Each end of a storage carrier, 2.7 m long, is hung from a horizontal pivot, and this part joins the pivot's steel tube, 40 mm outside diameter and square to the carrier's end, to the flat 4 mm end plate. The supporting chain runs 78 mm outboard of the plate, so the joint takes up to 2 kN downward with 156 N m of bending, and 120 N m about the pivot when goods sit off centre. A fitter lowers the carrier from above and needs it to rest in place and centred before any fastener goes in; the plate and a hook on it are cut to suit, 30 mm outboard of the plate is free, and the yearly need is 2,400.

A flat plate does all of this, and at 2,400 a year laser cutting from 8 mm S235 needs no tooling. It is 120 mm square. The straight top edge lets the carrier's hook sit down on it, and the vertical sides centre the hook. Corners of 10 mm radius lead it on.

Four M8 threads stand on a 94 mm square. The bending of 156 N m then pulls each screw of a pair with 156 / 0.094 / 2 = 0.83 kN. The 120 N m about the pivot adds 0.45 kN across each screw, at 66 mm radius. Both are small for M8.

The thickness follows from the thread: 8 mm gives one diameter of engagement, so no nuts are needed on the side where the chain runs. The middle hole is 40.3 mm, which lets the tube slip in for welding.

The model, in CadQuery:

```python
"""Hub flange."""

import cadquery as cq

HUB_SIDE = 120
HUB_T = 8
HUB_SCREWS = 94
HUB_D = 40

result = (
    cq.Workplane("XY")
    .rect(HUB_SIDE, HUB_SIDE)
    .extrude(HUB_T)
    .edges("|Z")
    .fillet(10)
    .cut(cq.Workplane("XY").circle((HUB_D + 0.3) / 2).extrude(HUB_T))
    .cut(
        cq.Workplane("XY")
        .rarray(HUB_SCREWS, HUB_SCREWS, 2, 2)
        .circle(8 / 2)
        .extrude(HUB_T)
    )
)
```
